- Job: carries the overhung crank gear of a 12 g flapping-wing aircraft and lets it turn in the nose frame.
- Datum: the gear's front face, on the shaft's axis; distances run aft.
- Gear: nylon, 2.00 mm bore, from 0 to 2.6 mm. It must not slip or work loose.
- Bearing: brass sleeve, 2.00 mm bore, from 2.7 to 9.4 mm. Its two ends take the thrust.
- A connecting rod sweeps across the front of the shaft; its rear face is at −0.7 mm.
- A thread stay, from the top rod down round the motor, limits the room behind to 11.2 mm; a strut follows at 12 mm.
- Load: up to 6 N across the axis, reversing, at −1.25 mm. The drive torque passes from the gear's teeth straight to a pin on the gear, not through the shaft.
- Speed: up to 18 turns a second, greased, indoors.
- The gear must be removable from the frame.
- 20 a year.

The shaft is a journal under bending, with no torque to carry. At the sleeve's mouth the moment is 6 × 3.95 = 24 N·mm, or about 32 MPa on 1.96 mm.

I turn it from free-cutting steel in one chucking, so that seat and journal share an axis, and blacken it. The journal is 1.96 mm, which leaves 0.04 mm of play in the sleeve. The first 2.5 mm is a knurled seat, 2.06 mm across its crests, that presses into the gear. A grip of 0.01 mm wouldn't hold the gear for long: it is 0.5% of the bore, and nylon grows by about as much when it takes up moisture from the room, so the reversing load would work the gear loose. The knurl starts with 0.06 mm, which leaves about 0.05 mm of grip.

The head is 2.5 mm across but only 0.3 mm high, because the rod passes 0.7 mm in front of the gear; 0.4 mm stays free. At the other end a groove, 1.5 mm in diameter and 0.45 mm wide, takes a standard E-clip just behind the sleeve, so the shaft can be drawn out again. The shaft ends at 10.7 mm, 0.5 mm short of the thread stay, with a chamfer that leads it into the sleeve.

The part in CadQuery (millimetres):

```python
"""Crank shaft."""

import cadquery as cq

CRANK_BORE = 2
FRAME_X = 2.8
END_PLAY = 0.1
LEAD_IN = 0.15
PIN_GRIP = 0.06  # across the knurl's crests; moisture widens the nylon bore by about 0.01
CRANK_SHAFT = dict(d=1.96, length=10.7, head_d=2.5, head_h=0.3, shoulder_d=CRANK_BORE + PIN_GRIP, shoulder=2.5)
E_CLIP_GROOVE_D = 1.5
E_CLIP_GROOVE_W = 0.45
E_CLIP_D = 4
E_CLIP_T = 0.4
SLEEVE_FLANGE_H = 1.1
TALL_BOSS_H = 5.5
SLEEVE_X = FRAME_X + TALL_BOSS_H
E_CLIP_X = SLEEVE_X + SLEEVE_FLANGE_H + END_PLAY


def headed_pin(d, length, head_d, head_h, shoulder_d=0, shoulder=0):
    """The head bears on z = 0."""
    pin = (
        cq.Workplane("XZ")
        .polyline([(0, -head_h), (head_d / 2 - LEAD_IN, -head_h), (head_d / 2, LEAD_IN - head_h), (head_d / 2, 0), (d / 2, 0),
                   (d / 2, length - 2 * LEAD_IN), (d / 2 - LEAD_IN, length), (0, length)])
        .close()
        .revolve(360, (0, 0, 0), (0, 1, 0))
    )
    if shoulder:
        pin = pin.union(cq.Workplane("XY").circle(shoulder_d / 2).extrude(shoulder))
    return pin


groove = (
    cq.Workplane("XY", origin=(0, 0, E_CLIP_X + E_CLIP_T))
    .circle(E_CLIP_D / 2)
    .circle(E_CLIP_GROOVE_D / 2)
    .extrude(-E_CLIP_GROOVE_W)
)

result = headed_pin(**CRANK_SHAFT).cut(groove)
```
